- Two of these, set opposite each other, form the closed square column of a robot pedestal. 800 a year.
- Datum: column axis.
- Below: a flat foot plate. Above: a top plate of 350 × 366 mm. The gap between the plates is 368 mm.
- Four M16 bolts come through the top plate at ±140 mm both ways and stand out 3 mm below it. They must stay clear.
- The column stays within 340 mm square outside, so that a weld fits under the top plate's edge.
- Load: 3 kN·m of bending from any side, 0.9 kN·m of twist, both reversing. Once, in a crash, 5 and 3.7 kN·m.
- It must not let the robot sway: less than 0.05 mm of bending at the top.

Four flat walls would need four long welds. Folding each piece into an L leaves two, and both pieces are the same.

The legs are 316 and 322 mm long. The shorter one butts against the inside of the other piece's long leg, so the column closes at 322 mm square. That leaves 14 mm of ledge under the narrow side of the top plate. Inside, 310 mm clears the bolts, whose threads reach 148 mm from the axis, by 7 mm.

S235 sheet of 6 mm is ample for strength: the bending stress is about 7 MPa at the weakest height, the slots, when the load pulls toward a corner, 12 in a crash, and the top moves about 0.01 mm. The bend has a 10 mm inside radius.

A slot of 140 × 26 mm with round ends lies near the top of the 316 mm leg. It is laser-cut with the outline before folding.

CAD program (build123d, mm):

```python
"""Pedestal wall.

The outer edge of the fold lies along Y, which points up the column; the origin is at half height. The column axis is at X = 161, Z = 161.
"""

import math
from collections import namedtuple
from build123d import *

STAND_H = 400  # pedestal
MIDDLE = (0, 0)


def polar(centre, radius, angle):
    return (centre[0] + radius * math.cos(math.radians(angle)), centre[1] + radius * math.sin(math.radians(angle)))


def ring(centre, circle, count, start=0):
    return [polar(centre, circle / 2, start + 360 * k / count) for k in range(count)]


SIDE_BOX_Y = -166
POD_BACK = 96


def spot(axis, u, v, w):
    return Vector(*{"X": (w, u, v), "Y": (u, w, v), "Z": (u, v, w)}[axis[-1]])


def corners(points, inset=0):
    """For each corner of an outline that is drawn in by inset: where its arc starts, its middle, its end, and its signed radius."""
    found = []
    for before, here, after in zip(points[-1:] + points[:-1], points, points[1:] + points[:1]):
        p = complex(*here[:2])
        a, b = p - complex(*before[:2]), complex(*after[:2]) - p
        a, b = a / abs(a), b / abs(b)
        turn = math.atan2((b / a).imag, (b / a).real)
        inward = 1j * (a + b) / abs(a + b)
        p += inward * inset / math.cos(turn / 2)
        r = math.copysign(max(here[2] - inset * math.copysign(1, turn), 0.5), turn) if here[2:] and here[2] else 0
        reach = r * math.tan(turn / 2)
        found.append((p - a * reach, p + inward * r * (1 / math.cos(turn / 2) - 1), p + b * reach, r))
    return found


def outline(axis, points, w, inset=0):
    arcs = [[spot(axis, p.real, p.imag, w) for p in arc[:3]] for arc in corners(points, inset)]
    edges = []
    for (start, middle, end), following in zip(arcs, arcs[1:] + arcs[:1]):
        if (end - start).length > 1e-6:
            edges.append(Edge.make_three_point_arc(start, middle, end))
        if (following[0] - end).length > 1e-6:
            edges.append(Edge.make_line(end, following[0]))
    return Wire(edges)


def rect(u0, u1, v0, v1, r=0):
    return [(u0, v0, r), (u1, v0, r), (u1, v1, r), (u0, v1, r)]


def pad(axis, points, a, b, draft=0, edge=0):
    """An outline at level a, extruded to b with draft, and rounded there."""
    with BuildPart() as solid:
        if draft:
            loft([Face(outline(axis, points, a)), Face(outline(axis, points, b, abs(b - a) * math.tan(math.radians(draft))))], ruled=True)
        else:
            extrude(Face(outline(axis, points, a)), amount=abs(b - a), dir=spot(axis, 0, 0, b - a).normalized())
        if edge:
            fillet(solid.faces().sort_by(Axis((0, 0, 0), spot(axis, 0, 0, b - a)))[-1].edges(), edge)
    return solid.part


def rod(axis, centre, d, a, b):
    return Solid.make_cylinder(d / 2, abs(b - a), Plane(spot(axis, *centre, min(a, b)), z_dir=spot(axis, 0, 0, 1)))


CLEAR = {3: 3.4, 4: 4.5, 5: 5.5, 6: 6.6, 8: 9, 10: 11, 12: 13.5, 16: 18}
HEAD = {3: 5.5, 4: 7, 5: 8.5, 6: 10, 8: 13, 10: 16, 12: 18}
Saddle = namedtuple("Saddle", "d rise screw")
SADDLES = {"Trunk saddle": Saddle(17, 11, 4), "Loom saddle": Saddle(14, 10, 4), "Conduit saddle": Saddle(21, 34, 5), "Sleeve saddle": Saddle(23, 13.5, 5),
           "Hose saddle": Saddle(12, 8, 4),
           "Branch saddle": Saddle(9, 7, 4), "Tall branch saddle": Saddle(9, 34, 4), "Lead saddle": Saddle(5, 5, 3), "Tall lead saddle": Saddle(5, 28, 3)}


def ears(saddle, centre=MIDDLE, along=0):
    """A saddle's two screws, when its cable runs at the angle along."""
    return ring(centre, saddle.d + 5 + HEAD[saddle.screw], 2, along + 90)


SLEEVE_X = -25
SLEEVE_SHELF = 208
PANEL = 5
BRACKET_SCREWS = [(y, 128) for y in (-21, -7, 7, 21)]
BUSH_HOLE = 10
PEDESTAL_T, PEDESTAL_HALF, PEDESTAL_WALL = 16, 161, 6
SHELF_SLEEVE, SHELF_AIM = (-18, -210), -40
STAND_OFF_SCREWS = [(SLEEVE_X + u, 188) for u in (-14, 14)]
BRACKET_T, BRACKET_BEND = 8, 12
FEEDER_SCREWS, FEEDER_UNDER = [(x, y) for x in (-140, -20) for y in (-18, 18)], 160
SLEEVE = SADDLES["Sleeve saddle"]
Angle = namedtuple("Angle", "long short width thick radius holes taps windows short_holes")
ANGLES = {
    "Pedestal wall": Angle(2 * PEDESTAL_HALF - PEDESTAL_WALL, 2 * PEDESTAL_HALF, STAND_H - 2 * PEDESTAL_T, PEDESTAL_WALL, 10, [], [],
                           [rect(90, 230, 130, 156, 13)], []),
    "Turret stand off": Angle(68, 30, 54, PANEL, 5, [], [([(SIDE_BOX_Y - PANEL - y, SLEEVE_X - x) for x, y in ears(SLEEVE, SHELF_SLEEVE, SHELF_AIM)], 5)], [],
                              [([(x - SLEEVE_X, SLEEVE_SHELF - z) for x, z in STAND_OFF_SCREWS], CLEAR[5])]),
    "Feeder bracket": Angle(POD_BACK + 162, 37, 60, BRACKET_T, BRACKET_BEND, [([(POD_BACK - x, y) for x, y in FEEDER_SCREWS], BUSH_HOLE)], [], [],
                            [([(y, FEEDER_UNDER - 5 - z) for y, z in BRACKET_SCREWS], CLEAR[5])])}
name = "Pedestal wall"

a = ANGLES[name]
with BuildPart() as angle:
    add(pad("Y", [(0, 0, a.radius + a.thick), (a.long, 0), (a.long, a.thick), (a.thick, a.thick, a.radius), (a.thick, a.short), (0, a.short)], -a.width / 2,
            a.width / 2))
    add([pad("Z", w, 0, a.thick) for w in a.windows] + [rod("Z", p, d, 0, a.thick) for places, d in a.holes + a.taps for p in places]
        + [rod("X", p, d, 0, a.thick) for places, d in a.short_holes for p in places], mode=Mode.SUBTRACT)

result = angle.part
```
